Something has to line up a small can motor with the two-piece frame that closes round it, and fill the gap in front of it. That is this part's whole job.

Heights are from the motor's front face, on the shaft's axis. The motor's can is 23.8 across. It has a bearing nose 6.15 across and 1.6 high; its face is flat out to 11.1 radius. The shaft is 2 mm and turns at 6,000 rpm. A worm starts at height 8.1.

The frame has a round pocket 24 across. Its end plate runs from height 3.75 to 5.15 and has a central hole of 6.2. With the pocket's draft, the plate's underside comes down to 3.65 at the bottom of each half.

The worm pushes the motor either way with up to 6 N, and sideways with about 3 N. Assembly is by hand: the part is put on the motor, and both are laid into the open frame. Annual quantity 50,000.

The pocket does the lining up: the can has 0.1 mm of radial play in it, so at the motor's face the shaft sits about 0.1 off at most. The collar as drawn only fills the gap, so it misses half of its job; two short fits just keep it in place. A ring bored 6.35 slips over the motor's nose, and a spigot 6.0 across enters the frame's hole. Each has 0.1 mm of radial play, 0.2 together, so the can meets the pocket before they take any sideways push. For the collar to line up the motor, its fits must be closer than the can's: the ring must be bored 6.2 and the spigot made 6.1 across. That leaves 0.025 and 0.05 of radial play, 0.075 together, against the can's 0.1.

The body is 22 across and 3.5 high. That leaves 0.25 under the end plate, and 0.15 at the bottom of each half, so the frame always closes, and the outer rim rests on the flat part of the motor's face. The spigot rises to 5.0, within the plate and well short of the worm.

A solid disc this thick would sink and warp in moulding. So the underside is hollow between the nose ring and the rim, and the walls are about 1.3 to 1.6 everywhere. The thrust of 6 N is trivial for them. The shaft passes through a hole of 2.8, which leaves 0.4 all round.

It is a round moulding that draws straight, in acetal, gated on its rim.

The part in CadQuery (millimetres):

```python
"""Motor collar. Sits on the motor's nose and fills the gap under the frame's end plate."""

import cadquery as cq

MOTOR_NOSE = (6.15, 1.6)
MOTOR_COLLAR = (22, 3.5, 6)

r, high, spigot, nose = MOTOR_COLLAR[0] / 2, MOTOR_COLLAR[1], MOTOR_COLLAR[2] / 2, MOTOR_NOSE[0] / 2 + 0.1
collar = (
    cq.Workplane("XZ")
    .polyline([
        (nose, 0), (nose + 1.3, 0), (nose + 1.4, high - 1.4), (r - 1.5, high - 1.4), (r - 1.4, 0), (r, 0), (r - 0.1, high - 0.4), (r - 0.5, high), (spigot, high),
        (spigot - 0.05, high + 1.5), (1.4, high + 1.5), (1.45, high - 1.4), (nose, high - 1.4),
    ])
    .close()
    .revolve(360, (0, 0, 0), (0, 1, 0))
)

result = collar
```
